- Holds a sliding shutter plate, 88 mm wide and 3 mm thick, against the flat underside of a hopper floor.
- Datum: the spinner shaft's axis and the floor's underside.
- Four 4.2 mm tapping screws go up into the floor, 54 mm to each side, at 32 and 88 mm behind the axis.
- The ports lie 30 to 57 mm behind it, within 39 mm to each side. The plate's front edge moves between 18 and 58 mm, its rear edge between 146 and 186 mm.
- The floor ends at 98 mm; behind that, nothing lies over the plate.
- The shaft's bushing sticks out 3 mm below the floor, 8 mm in radius. The spinner turns 47 mm below the floor.
- Gap over the plate: under 0.5 mm.
- In a jam, the control rod presses the plate down or lifts it with about 680 N, 140 mm behind the axis.
- Wet fertiliser; 20,000 a year.

The hard case is the jam: 680 N acts 52 mm behind the last screws, so the guide is a cantilever carrying 35 Nm. I mould it in glass-filled polypropylene, which fertiliser doesn't harm, and run two ribs lengthwise beneath it, 22 mm deep past the rear screws. It is filled from the front, so the fibres lie along the ribs. By estimate it just holds; this needs a test.

The channel is 88.6 mm wide and 3.3 mm deep, which leaves 0.3 mm over the plate. Behind the floor's end, two lips reach 5.7 mm over the plate's edges and hold it down. A window under each lip lets the mould's core form it on a straight pull.

The opening below the ports runs on to the channel's front end, so granules drop out and can't pack ahead of the plate. The body starts 10 mm behind the axis, clear of the bushing.

The part in CadQuery (millimetres):

```python
"""Gate guide. Its top face, z = 0, lies against the hopper's floor."""

from math import cos, radians, sin, sqrt, tan
import cadquery as cq

RAKE = 50.5
FLOOR_Z = 265
PORT_Y = (30, 57)
GUIDE_SCREWS = [(x, y) for x in (-54, 54) for y in (32, 88)]
GATE_T, GATE_W, GATE_Y, GATE_PLAY, OVERTRAVEL = 3, 88, (58, 186), 0.3, 3
LUG_Y = 160
LUG_H = 16
GUIDE_X, GUIDE_Y, GUIDE_T, GUIDE_H, GUIDE_LIPS_Y = 62, (10, 165), 4, 8, (108, 158)
GUIDE_FLOOR, GUIDE_RIB_X, GUIDE_RIB_H, GUIDE_RIB_Y = GATE_T + GATE_PLAY + 2.5, 47, 22, (60, 110)
PIVOT_S = 963
PIVOT_N = 28
LEVER_T = 4
LEVER_LEAN, SHUT_LEAN = 5, -59  # the control lever's lean in degrees, with the plate wide open and shut
CRANK = (25, 6)
SLOPE = cq.Location(cq.Vector(0, 0, 0), cq.Vector(1, 0, 0), RAKE)
GATE_Z = FLOOR_Z - GATE_PLAY - GATE_T


def spot(place, *point):
    return cq.Vector(*(place * cq.Location(cq.Vector(*point))).toTuple()[0])


def lever_place(lean):
    return cq.Location(
        cq.Plane((LEVER_T / 2, PIVOT_S, PIVOT_N), (0, sin(radians(lean)), cos(radians(lean))), (-1, 0, 0))
    )


ROD_TOP, ROD_TOP_SHUT = (spot(SLOPE * lever_place(lean), *CRANK, LEVER_T / 2) for lean in (LEVER_LEAN, SHUT_LEAN))
ROD_FOOT = cq.Vector(0, LUG_Y, GATE_Z + LUG_H)
ROD_SPAN = (ROD_TOP - ROD_FOOT).Length
STROKE = LUG_Y - ROD_TOP_SHUT.y + sqrt(ROD_SPAN**2 - (ROD_TOP_SHUT.z - ROD_FOOT.z) ** 2)


def lofted(rows):
    """A body through rounded rectangles: rows of height, half width, front, back and corner radius."""
    sections = [
        cq.Sketch()
        .rect(2 * x, back - front)
        .vertices()
        .fillet(r)
        .moved(cq.Location(cq.Vector(0, (front + back) / 2, z)))
        for z, x, front, back, r in rows
    ]
    return cq.Workplane("XY").placeSketch(*sections).loft(ruled=True)


def inset(row, by, rise=0):
    z, x, front, back, r = row
    return z + rise, x - by, front + by, back - by, r - by


CHANNEL_END = GATE_Y[0] - STROKE - OVERTRAVEL


def guide_windows():
    """The opening under the ports, which runs to the channel's end so that nothing packs there, and one under each lip."""
    channel = GATE_W / 2 + GATE_PLAY
    spread = GUIDE_FLOOR * tan(radians(3))  # the windows widen downwards
    port = (0, channel - 4.5, CHANNEL_END + 0.5, PORT_Y[1] + 4.5, 2)
    under_lips = (
        cq.Workplane("XY", origin=(0, sum(GUIDE_LIPS_Y) / 2, -GUIDE_FLOOR))
        .rarray(2 * channel - 7, 1, 2, 1)
        .rect(7 + 2 * spread, GUIDE_LIPS_Y[1] - GUIDE_LIPS_Y[0] + 2 + 2 * spread)
        .extrude(GUIDE_FLOOR, taper=3)
    )
    return lofted([inset(port, -spread, -GUIDE_FLOOR), port]).union(under_lips)


outline, channel = (0, GUIDE_X, *GUIDE_Y, 6), GATE_W / 2 + GATE_PLAY
depth, lips = GATE_T + GATE_PLAY, GUIDE_LIPS_Y[1] - GUIDE_LIPS_Y[0]

guide = (
    lofted([inset(outline, 0.2, -GUIDE_H), outline])
    .cut(lofted([inset(outline, 2.2, -GUIDE_H), inset(outline, 2.4, -GUIDE_T)]))
    .union(
        lofted(
            [
                (-GUIDE_FLOOR, GUIDE_RIB_X, GUIDE_Y[0] + 1, GUIDE_Y[1] - 1, 0.5),
                (-GUIDE_T, GUIDE_RIB_X, GUIDE_Y[0] + 0.5, GUIDE_Y[1] - 1, 0.5),
            ]
        )
    )
)

# ribs that carry the rod's thrust to the screws
rib = lofted(
    [
        (-GUIDE_RIB_H, 1.2, *GUIDE_RIB_Y, 0.5),
        (-GUIDE_H, 1.45, GUIDE_Y[0] + 1.2, GUIDE_Y[1] - 1.2, 0.5),
        (-GUIDE_T, 1.5, GUIDE_Y[0] + 1, GUIDE_Y[1] - 1, 0.5),
    ]
)
for x in (-GUIDE_RIB_X, GUIDE_RIB_X):
    guide = guide.union(rib.translate((x, 0, 0)))

guide = guide.cut(
    cq.Workplane("XY", origin=(0, CHANNEL_END, -depth)).box(
        2 * channel, GUIDE_Y[1], depth, centered=(True, False, False)
    )
).cut(guide_windows())

# lips that hold the gate down behind the floor
guide = guide.union(
    cq.Workplane("XY", origin=(0, sum(GUIDE_LIPS_Y) / 2, 0))
    .rarray(2 * channel - 3.5, 1, 2, 1)
    .rect(8.5, lips)
    .extrude(2.5, taper=3)
)

guide = guide.cut(cq.Workplane("XY").pushPoints(GUIDE_SCREWS).circle(2.4).extrude(-GUIDE_T))

result = guide
```
